Two gearmotors lie side by side in a crawler's hull, and this part holds them to the bulkhead in front of them. Datum: midway between the motor axes, x across, y up.

The motors are at x ±16.5. Each is 32 mm in diameter, with a pilot of 18.95 x 1.5 mm and four M3 threads on a radius of 13 mm, at 45 degrees to x. The bulkhead's flat rear face has 4 mm locating pins at (±12, 22), one round and one diamond with lands 0.8 mm wide, and M5 threads at (±26, 22). Bearings of 28 mm outside diameter lie flush in that face on the motor axes and must be kept in.

Each gearbox reacts up to 7 Nm, in either direction; when the crawler turns on the spot the two add. Chains run past at x ±34, the hull's floor is at y -24 and a circuit board's supports begin at y 44. It is dry inside. 200 a year.

A flat plate does this job, so I laser cut it from 4 mm 6061 and ream only the holes that locate: two of 19 mm for the motor pilots and two of 4 mm for the pins. It measures 66 x 44 mm, which leaves about 1 mm to each chain.

The motor screws go in from the bulkhead's side, so their heads are countersunk and the plate lies flat on the bulkhead. Around the 19 mm holes it covers the edges of the 28 mm bearings and keeps them in their seats.

When both motors push the same way, the joint takes 14 Nm. Friction under two M5 screws at 3 kN holds 0.15 x 3,000 x 0.052 = 23 Nm. Should they slip, each pin sees 14 / 0.024 = 583 N, and the diamond pin's land presses with 583 / (0.8 x 4) = 182 MPa, below the alloy's yield. Both pin holes are plain and round, because the diamond pin takes up small errors in their pitch.

The screws sit beside the pins and are reached from behind, past the motors.

The model, in build123d:

```python
"""Drive motor plate. x across the crawler, y up, z = 0 on the gearboxes' faces."""

from math import cos, radians, sin
from build123d import *

FREE_HOLE = {2: 2.4, 2.5: 2.9, 3: 3.4, 4: 4.5, 5: 5.5, 6: 6.6}  # ISO 273 medium
MOTOR_Y, MOTOR_BOLT_R, MOTOR_PLATE_T, MOTOR_PLATE_BOLT, MOTOR_PLATE_PIN = 16.5, 13, 4, (26, 22), (12, 22)
BULKHEAD_W = 66
SIDES = (-1, 1)
CUT = Mode.SUBTRACT


def polar(r, angle, centre=(0, 0)):
    return centre[0] + r * cos(radians(angle)), centre[1] + r * sin(radians(angle))


def ring(r, count, z=0, first=45):
    return [Pos(*polar(r, first + 360 * k / count), z) for k in range(count)]


def each(frames, spots):
    return [frame * spot for frame in frames for spot in spots]


def spun(points):
    """A solid turned about Z from its half section of (r, z), or (r, z, chamfer) corners."""
    corners = []
    for before, here, after in zip(points[-1:] + points[:-1], points, points[1:] + points[:1]):
        corner = Vector(here[0], 0, here[1])
        toward = [(Vector(p[0], 0, p[1]) - corner).normalized() for p in (before, after)]
        corners += [corner + way * here[2] for way in toward] if len(here) > 2 else [corner]
    return Solid.revolve(Face(Wire.make_polygon(corners)), 360, Axis.Z)


def turned(*points, mode=Mode.ADD):
    add(spun(list(points)), mode=mode)


def sink(places, *points):
    with Locations(*places):
        turned((0, 0), *points, (0, points[-1][1]), mode=CUT)


def bored(places, *steps):
    """A stepped hole: (diameter, depth) from the face, or (diameter, depth, lead-in)."""
    points, top = [], 0
    for d, depth, *lead in steps:
        points += [(d / 2 + lead[0], -top), (d / 2, -top - lead[0])] if lead else [(d / 2, -top)]
        points.append((d / 2, -depth))
        top = depth
    sink(places, *points)


def drilled(places, d, depth):
    bored(places, (d, depth))


def countersunk(places, d, depth):
    """For ISO 10642."""
    sink(places, (1.12 * d, 0), (FREE_HOLE[d] / 2, FREE_HOLE[d] / 2 - 1.12 * d), (FREE_HOLE[d] / 2, -depth))


def both_sides(spot, z):
    return [Pos(side * spot[0], spot[1], z) for side in SIDES]


with BuildPart() as plate:
    with BuildSketch():
        with Locations((0, 6)):
            RectangleRounded(BULKHEAD_W, 44, 4)
    extrude(amount=MOTOR_PLATE_T)
    motors = both_sides((MOTOR_Y, 0), MOTOR_PLATE_T)
    drilled(motors, 19, MOTOR_PLATE_T)
    countersunk(each(motors, ring(MOTOR_BOLT_R, 4)), 3, MOTOR_PLATE_T)
    drilled(both_sides(MOTOR_PLATE_PIN, MOTOR_PLATE_T), 4, MOTOR_PLATE_T)
    drilled(both_sides(MOTOR_PLATE_BOLT, MOTOR_PLATE_T), FREE_HOLE[5], MOTOR_PLATE_T)

result = plate.part
```
